Damp air that reaches the cold side of thermoelectric modules condenses there and corrodes them. This seal fills the space around six modules in a water chiller. Datum: centre of the module group, x lengthwise.

- The modules are 40 x 40 mm, at x = 0 and ±54, y = ±23. They hold a heat sink and a 180 x 100 mm cold plate 4 mm apart.
- Eight M4 screws cross the gap at x = ±27 and ±81, y = ±23. Their force belongs on the modules.
- Each module's two leads run straight out, away from the x axis. A separate insert between them closes this way, which is 35 mm wide including the leads.
- Insulating strips round the plate's edge rest on the seal. They are 10 mm wide at the ends and 7 mm at the sides.
- From x = ±92 outward, 1.2 mm steel sheet covers the sink.
- Water runs at 10 to 60 °C; a cut-out acts at 70 °C.
- 2,000 a year.

The seal must close a 4 mm gap without taking load from the modules. Closed-cell foam does both: it is soft, and vapour hardly passes through its cells. It is a flat shape with many openings, so a steel-rule die cuts it in one stroke.

Free thickness is 6 mm, and the plate squeezes it by a third. The outline is 200 x 114 mm, which carries the strips round the plate. At each end the last 8 mm lap onto the steel sheet and cover the slit between sheet and sink.

Six 40 mm windows fit close round the modules. A 35 mm wide notch opens each window to the nearer long edge for the leads and their insert. What remains is still one piece: a 6 mm spine between the two rows, with 14 mm ribs between neighbouring modules. The 4.5 mm screw holes lie in the ribs and in the two ends, with 4.75 mm of foam between each hole and the nearest module, so air cannot reach a module along a screw.

The part in build123d (millimetres):

```python
"""Vapour gasket."""

from build123d import *

M4_CLEAR = 4.5
MODULE = 40
MODULE_PITCH = 54
MODULE_ROWS = 46
MODULE_LEADS = 32
GASKET_T = 6
JACKET = (200, 114)
MODULES = [(i * MODULE_PITCH, j * MODULE_ROWS / 2) for j in (-1, 1) for i in (-1, 0, 1)]
CLAMPS = [(i * MODULE_PITCH / 2, j * MODULE_ROWS / 2) for j in (-1, 1) for i in (-3, -1, 1, 3)]
LEAD_WAY = 3
LEAD_SEAL = (MODULE_LEADS - LEAD_WAY, (JACKET[1] - MODULE_ROWS - MODULE) / 2)
CUT = Mode.SUBTRACT


def lifted(places, z):
    return [place * Pos(0, 0, z) for place in places]


MODULE_AT = [Pos(x, y) * Rot(0, 0, 0 if y > 0 else 180) for x, y in MODULES]  # hot side down, leads outward
LEAD_SEALS = [p * Pos(0, (MODULE + LEAD_SEAL[1]) / 2) for p in MODULE_AT]


def rod(d, z0, z1, at=(Pos(),), mode=Mode.ADD):
    with Locations(*lifted(at, (z0 + z1) / 2)):
        Cylinder(d / 2, z1 - z0, mode=mode)


def pad(size, z0, z1, at=(Pos(),), r=0, grow=0, taper=0, mode=Mode.ADD):
    """A rectangle with corners of radius r, extruded from z0 to z1."""
    with BuildSketch(*lifted(at, z0)) as sketch:
        w, h = size[0] + grow, size[1] + grow
        RectangleRounded(w, h, r) if r else Rectangle(w, h)
    extrude(sketch.sketch, z1 - z0, taper=taper, mode=mode)


with BuildPart() as gasket:
    pad(JACKET, 0, GASKET_T, r=3)
    pad((MODULE, MODULE), 0, GASKET_T, [Pos(*p) for p in MODULES], mode=CUT)
    pad(LEAD_SEAL, 0, GASKET_T, LEAD_SEALS, grow=2 * LEAD_WAY, mode=CUT)
    rod(M4_CLEAR, 0, GASKET_T, [Pos(*p) for p in CLAMPS], CUT)

result = gasket.part
```
